Screwed into the front of a motor, this ring clamps a pair of ball bearings with 150 N and then carries up to 1,100 N of forward thrust from the front bearing's outer ring, which is 32 mm outside and 26.6 mm inside. From that bearing's front face, the aluminium housing's M33 x 0.75 thread runs from 0.6 to 4.5 mm, where the housing ends, and a 33.2 mm undercut reaches from the thread back to 0.6 mm behind that face; the turning inner parts stand 0.3 mm out of the bearing and must stay free, and an 11 mm screw passes through the middle. It has to take up 0.5 mm of stray length either way, be set from the front with a face spanner that has 2 mm pins, and work at up to about 75 °C; 10,000 are needed a year.

Thrust should go straight from the bearing's outer ring into the thread, so the rim that bears and the thread lie side by side. Both are turned in one chucking from 6061-T6 bar, so the rim stands square to the thread and doesn't tilt the bearing. Aluminium also expands nearly as the housing does.

The rim touches only outside 28 mm. Inside it the ring is relieved by 0.7 mm, which leaves 0.4 mm to the turning parts. The 13.5 mm bore clears the screw by 1.25 mm all round.

The threaded part is 3.8 mm long, of which 3.2 mm engages in the middle position. With half the thread's length in shear, 1,100 N gives about 7 MPa. At 4.3 mm overall, the ring then ends 0.2 mm inside the housing.

Two notches, 2.5 mm wide and 2 mm deep on an 18 mm pitch, take the spanner's pins.

The model, in FreeCAD:

```python
"""Preload ring. Its rim, on z = 0, bears on the front bearing's outer ring."""

import FreeCAD as App
import Part
from FreeCAD import Vector

RELIEF_D = 28  # within it the ring stands clear of the bearing
OPENING_D = 13.5
LEAD_IN = 0.3
RING_D = 33
RING_L = 4.3
RING_CHAMFER = 0.4
RING_RELIEF_L = 0.7
RING_HUB_D, RING_HUB_H = 27.5, 0.5
SPANNER_PITCH, SPANNER_W, SPANNER_DEPTH = 18, 2.5, 2  # two notches for a face spanner with pins of 2


def turned_section(points):
    corners = [Vector(x, 0, z) for x, z in points]
    return Part.Face(Part.makePolygon(corners + corners[:1]))


def slot(pitch, width, z):
    x, r = pitch / 2, width / 2
    return Part.Face(Part.Wire([
        Part.LineSegment(Vector(-x, -r, z), Vector(x, -r, z)).toShape(),
        Part.Arc(Vector(x, -r, z), Vector(x + r, 0, z), Vector(x, r, z)).toShape(),
        Part.LineSegment(Vector(x, r, z), Vector(-x, r, z)).toShape(),
        Part.Arc(Vector(-x, r, z), Vector(-x - r, 0, z), Vector(-x, -r, z)).toShape(),
    ]))


bore, rim, c, step = OPENING_D / 2, RING_D / 2, RING_CHAMFER, RING_L - RING_HUB_H
section = [(RELIEF_D / 2, 0), (rim - c, 0), (rim, c), (rim, step), (RING_HUB_D / 2, step), (RING_HUB_D / 2, RING_L),
           (bore + LEAD_IN, RING_L), (bore, RING_L - LEAD_IN), (bore, RING_RELIEF_L), (RELIEF_D / 2 - RING_RELIEF_L, RING_RELIEF_L)]
preload = turned_section(section).revolve(Vector(0, 0, 0), Vector(0, 0, 1), 360)
notches = slot(SPANNER_PITCH, SPANNER_W, RING_L).extrude(Vector(0, 0, -SPANNER_DEPTH))
preload = preload.cut(notches).removeSplitter()

result = preload
Part.show(result)
```
